- Carries the frame of a sliding blank tray above a steel deck. Two per machine, 392 apart front to back; 120 a year.
- Above: two lengthwise steel tubes, each 30 wide, with centres 330 apart and undersides 65 above the deck. Frame and risers become one weldment.
- Below: a 10 mm deck that can be tapped. The weldment must bolt down from above, between the tubes, and come off again.
- Load: loaded tray and carrier weigh about 150 kg. Pulled out, they put some 1.7 kN on the front riser. Starting and stopping the tray pushes about 1 kN front to back, shared by both.
- Cables run across the deck under the frame. Only one has to pass the risers, a switch lead 3 thick: it goes over their top edges, between the tubes, so they need no opening.

What is needed is a foot to bolt down and a wall to stand the tubes on, and a rolled angle is both. I saw 65 x 65 x 6 angle in S235 to 360, the full width over the tubes. The upright leg's height is the 65 asked for, so nothing has to be cut to height, and its top edge is welded under both tubes.

Under 1.7 kN the two contacts of 30 x 6 see about 5 MPa. Front to back is the weak direction, as the leg bends about its 6 mm thickness: 500 N x 59 mm over 2,160 mm³ gives 14 MPa.

Two 9 mm holes for M8 screws stand 230 apart in the flat leg. That keeps the screw heads clear of the tubes' inner faces, so a key reaches them from above. They lie 40 from the angle's heel, well clear of the upright leg.

The part in CadQuery (millimetres):

```python
"""Riser."""

import cadquery as cq

CLEAR = {3: 3.4, 4: 4.5, 5: 5.5, 6: 6.6, 8: 9, 10: 11}  # ISO 273, medium
SLIDE_TUBE = (30, 50)
SLIDE_X = 165
RISER = 65
RISER_T = 6
SLIDE_W = 2 * SLIDE_X + SLIDE_TUBE[0]
RISER_BOLTS = [(-115, 40), (115, 40)]


def make_riser():
    angle = (
        cq.Workplane("YZ")
        .polyline([(0, 0), (RISER, 0), (RISER, RISER_T), (RISER_T, RISER_T), (RISER_T, RISER), (0, RISER)])
        .close()
        .extrude(SLIDE_W / 2, both=True)
    )
    bolts = cq.Workplane("XY").pushPoints(RISER_BOLTS).circle(CLEAR[8] / 2).extrude(RISER_T)
    return angle.cut(bolts)


result = make_riser()
```
